The joint between the two plastic halves of an IP55 wall box needs a seal, 20,000 a year. It lies in a groove 2.4 wide and 4 deep, whose outer side runs 0.9 inside a 92 x 167 outline with R6 corners. At the middle of each short side the groove turns inward around a wall-screw recess 8.5 wide, whose rounded inner end is centred 77.5 from the box's middle, and it keeps the same 0.9 from that recess. The other half carries a tongue about 1 wide that enters the groove by 2. Hard stops meet at that point, so the seal sees a fixed gap. The box is hosed down, opened now and then for wiring, and hangs upright, so the seal must stay in its groove by itself.

With the tongue 2 mm into a 4 mm groove, 2 mm is left for the seal. Moulded rims are never quite flat, so I want a large squeeze at low force. Closed-cell EPDM foam, 3 thick, gives 1.0 of squeeze, a third of its height.

The frame is cut 3.0 wide for the 2.4 groove. That grips it by 0.3 on each side, so it stays put without glue when the box is open on the wall.

It is cut in one piece with a steel-rule die. A strip laid around the groove would be cheaper in foam but would leave a butt joint, which is a place to leak. The frame follows the groove around both screw recesses, with 1 mm radii where it turns in.

CAD program (CadQuery, mm):

```python
"""Rim gasket."""

import cadquery as cq

WIDTH = 92
HEIGHT = 167
CORNER_R = 6
RIM = 4.2
GASKET, GASKET_H = (0.6, 3.6), 3  # sponge, gripped by 0.3 a side in its groove and squeezed by a third under the tongue
WALL_PITCH = 155
LUG_W = 14
ACCESS_D = 8.5


def seal_line(inset):
    slot_w = ACCESS_D + 2 * inset
    slots = (
        cq.Workplane("XY")
        .pushPoints([(0, -HEIGHT / 2), (0, HEIGHT / 2)])
        .slot2D(HEIGHT - WALL_PITCH + slot_w, slot_w, 90)
        .extrude(GASKET_H)
    )
    return (
        cq.Workplane("XY")
        .rect(WIDTH - 2 * inset, HEIGHT - 2 * inset)
        .extrude(GASKET_H)
        .edges("|Z")
        .fillet(CORNER_R - inset)
        .cut(slots)
        .edges("|Z")
        .filter(lambda e: abs(e.Center().x) < LUG_W and abs(e.Center().y) > HEIGHT / 2 - RIM)
        .fillet(1)
    )


result = seal_line(GASKET[0]).cut(seal_line(GASKET[1]))
```
